- Side of a small robot's body; carries two wheel motors and joins floor, cover and rear panel. One piece must serve left and right.
- Datum: outer face x = 0, inward negative; y = 0 midway between axles; z = 0 under the floor.
- Floor's inner face z 1.5; cover's z 76.5; end walls' y ±96.5. Sloping sheets limit the corners to |y| − z = 77.9 below and |y| + z = 156.9 above.
- M3 screws from floor and cover: x −7.5, y −71, 0, 71. From the rear panel: x −7.5, z 43.5.
- Motors: round faces 25 across, axes y ±53, z 18; 7 mm pilot boss; two M3 threads 17 apart, level.
- M3 screws pass inward to a tray at z 68.5, y ±8 and ±21.
- Tyres run 2 mm outside the outer face.
- Worst load: 114 N upward at a wheel, 23.5 mm outside the motor's face; 0.44 N m drive torque.
- Dry indoor use; 1,000 a year.

One piece for both sides means that it must be symmetrical end to end, so I give both ends the same tab, and the hole in one of them stays empty.

Laser-cut and folded 1.5 mm aluminium 5052-H32 does the job without tooling. The top and bottom edges fold in as flanges 15 mm wide and 157 mm long, which take the floor and cover screws. The tabs are 10 mm wide, with 1.5 mm reliefs beside them. The corners are cut at 45 degrees to lie just inside the sloping sheets.

The motor's face bears on the inside, located by a 7.4 mm hole round its boss. The worst wheel load gives 114 x 23.5 = 2.7 N m. Over the gearbox's 12.5 mm radius that pulls each of the two screws with about 107 N, which M3 carries. The sheet's bending there is to be tested.

The flange and tab holes are 4.2 mm, for clinch nuts. Their edges lie only 2.4 mm from the bend, so they are drilled after folding and stay round.

The part in CadQuery (millimetres):

```python
"""Side wall. The same piece serves left and right. Its outer face lies at x = 0."""

import cadquery as cq

SHEET = 1.5
BEND_OUT = 2 * SHEET  # every bend has an inside radius of one thickness
RELIEF = 1.5
CORNER_R = 2
M3_CLEAR = 3.4
PANEL_PLAY = 0.4  # round a bought part in a cut and coated hole
CLINCH_HOLE = 4.2  # self-clinching nuts and standoffs, M2.5 and M3
CLEARANCE = 24.5
BODY_W = 151
BODY_L = 196
BODY_H = 78
FLANGE_W = 15
FLANGE_L = 157
SCREW_X = 68
SCREW_PITCH = 71
WALL_TOP_CUT = 16.5
WALL_CHIN_CUT = 17.5
TAB_Z = 43.5
TAB_W = 10
TAB_L = 12.5
SIDE_HOLE_Z = 68.5
TRAY_SCREW_Y = 21
SPARE_HOLE_Y = 8
WHEELBASE = 106
TYRE_D = 85
MOTOR_BOSS_D = 7
MOTOR_SCREW_PITCH = 17
HALF_W, HALF_L = BODY_W / 2, BODY_L / 2
AXLE_Z = TYRE_D / 2


def both_sides(points):
    """An outline from the points of its +x half."""
    return [*points, *[(-x, y) for x, y in reversed(points) if x]]


def folded(depth, length, height):
    """A sheet folded to a channel along y, open to -x, with the corners of its flanges rounded."""
    inside = (
        cq.Workplane("XY")
        .box(depth, length, height - 2 * SHEET, centered=(False, True, True))
        .edges("|Y and >X")
        .fillet(SHEET)
        .translate((-depth - SHEET, 0, 0))
    )
    return (
        cq.Workplane("XY")
        .box(depth, length, height, centered=(False, True, True))
        .edges("|Y and >X")
        .fillet(BEND_OUT)
        .translate((-depth, 0, 0))
        .cut(inside)
        .edges("|Z and <X")
        .fillet(CORNER_R)
    )


end, bottom, top = HALF_L - SHEET, SHEET, BODY_H - SHEET

wall = folded(FLANGE_W, FLANGE_L, top - bottom).translate((0, 0, (bottom + top) / 2))
plate = [(end - WALL_CHIN_CUT + BEND_OUT, bottom + BEND_OUT), (end, bottom + WALL_CHIN_CUT),
         (end, top - WALL_TOP_CUT), (end - WALL_TOP_CUT + BEND_OUT, top - BEND_OUT)]
wall = wall.union(cq.Workplane("YZ").polyline(both_sides(plate)).close().extrude(-SHEET))

# a tab at each end, between two reliefs
reliefs = (
    cq.Workplane("XY", origin=(0, 0, TAB_Z))
    .pushPoints([(0, -end), (0, end)])
    .box(4 * SHEET, 2 * (BEND_OUT + 1), TAB_W + 2 * RELIEF)
)
tabs = (
    folded(TAB_L, TAB_W, 2 * end)
    .rotate((0, 0, 0), (1, 0, 0), 90)
    .translate((0, 0, TAB_Z))
)
wall = wall.cut(reliefs).union(tabs)

# clinch holes in the flanges and the tabs
wall = (
    wall.copyWorkplane(cq.Workplane("XY"))
    .pushPoints([(SCREW_X - HALF_W, y) for y in (-SCREW_PITCH, 0, SCREW_PITCH)])
    .circle(CLINCH_HOLE / 2)
    .cutBlind(BODY_H)
    .copyWorkplane(cq.Workplane("XZ"))
    .pushPoints([(SCREW_X - HALF_W, TAB_Z)])
    .circle(CLINCH_HOLE / 2)
    .cutBlind(HALF_L, both=True)
)

motors = [(side * WHEELBASE / 2, AXLE_Z - CLEARANCE) for side in (-1, 1)]
screws = [(side * y, SIDE_HOLE_Z) for side in (-1, 1) for y in (TRAY_SCREW_Y, SPARE_HOLE_Y)]
screws += [(y + side * MOTOR_SCREW_PITCH / 2, z) for y, z in motors for side in (-1, 1)]
wall = (
    wall.copyWorkplane(cq.Workplane("YZ"))
    .pushPoints(screws)
    .circle(M3_CLEAR / 2)
    .cutBlind(-SHEET)
    .copyWorkplane(cq.Workplane("YZ"))
    .pushPoints(motors)
    .circle((MOTOR_BOSS_D + PANEL_PLAY) / 2)  # pilot of the 25 mm gearmotor
    .cutBlind(-SHEET)
)

result = wall
```
